This arm carries a small idler gear from one gear to another in a toy's drive. Radii are from its pivot, heights outward from the frame's side wall.

- Pivot: a pinion's hub, 9 mm diameter, from 0.2 to 3.2 high, turning in the arm at up to 145 rpm. The pinion's teeth start at 3.2.
- Idler axle: a shoulder screw at radius 13.5, with M2 thread 4 mm long. Its shoulder seats at height 3.0. A 2.8 x 1.9 O-ring round its shank presses on the same face with 1 to 10 N. The idler must be able to dodge 0.35 inward, but drop only 0.05 outward.
- Behind the axle the wall has an arc-shaped slot, 6.6 wide. A gearbox lies 1.6 below the wall's surface.
- Stops: at each end of the 48.7 degree swing, a face parallel to the arm's centreline and 3.6 off it, from radius 8.3 to 13.5.

The idler pushes sideways with up to 16 N. Dry, indoors. We need 20 a year.

The arm has to fit a 3.2 mm gap and still give an M2 screw enough thread.

- The plate is 2.6 mm thick. It lies from 0.4 to 3.0 above the wall, which leaves 0.4 mm to the wall and 0.2 mm to the pinion's teeth.
- That is too thin for the thread. A 5.8 mm boss goes 1.7 mm further, into the slot, for 4.3 mm in all. The 4 mm thread gets two diameters of grip, and the boss ends 0.3 mm short of the gearbox.
- The bore is 9.4 mm on the 9 mm hub, which gives 0.2 mm of play each way. Setting it 0.15 mm toward the idler turns this into 0.35 inward and 0.05 outward.
- The bar is 7.2 mm wide, so its flanks lie flat on both stops. The ring round the hub is 16 mm across and clears them.

It is printed solid in PLA with the screw's seat on the bed, which makes that face flat and leaves the boss upward without support. The 1.6 mm pilot hole is drilled.

The part in OpenSCAD (millimetres):

```openscad
/* Swing arm. Swings on the pinion's hub, which rubs at 0.07 m/s under 0.1 MPa; the idler's screw and O-ring bear on its face z = 0.
The origin is on the pivot's axis, 3.0 above the frame's wall; x runs to the idler and z outward. */

$fn = 96;
eps = 0.01;

END_PLAY = 0.3;
SLIDE_FIT = 0.4;
M2_PILOT = 1.6;
MODULE = 1;
PINION_TEETH = 15;
IDLER_TEETH = 12;
HUB_D = 9;
ARM_R = MODULE * (PINION_TEETH + IDLER_TEETH) / 2;
ARM_RING = 16;
ARM_W = 7.2;
ARM_T = 2.6;  // it stands 0.4 clear of the frame's wall
ARM_BOSS = 5.8;
BOSS_IN = 1.7;  // toward the gearbox: two diameters of thread for its screw
ARM_DODGE = 0.15;  // its bore lies off centre: the idler can drop only 0.05 outward, but dodge a tooth by 0.35 inward

module outline() {
    circle(d = ARM_RING);
    hull()
        for (x = [0, ARM_R])
            translate([x, 0]) circle(d = ARM_W);
}

module bore() {
    r = (HUB_D + SLIDE_FIT) / 2;
    translate([0, 0, -ARM_T - eps])
        cylinder(r = r, h = ARM_T + 2 * eps);
    translate([0, 0, -END_PLAY - eps])
        cylinder(r1 = r - eps, r2 = r + END_PLAY + eps, h = END_PLAY + 2 * eps);
}

module arm() {
    difference() {
        union() {
            translate([0, 0, -ARM_T])
                linear_extrude(ARM_T) outline();
            translate([ARM_R, 0, -ARM_T - BOSS_IN])
                cylinder(d = ARM_BOSS, h = ARM_T + BOSS_IN);
        }
        translate([ARM_DODGE, 0, 0]) bore();
        translate([ARM_R, 0, -ARM_T - BOSS_IN - eps])
            cylinder(d = M2_PILOT, h = ARM_T + BOSS_IN + 2 * eps);
    }
}

arm();
```
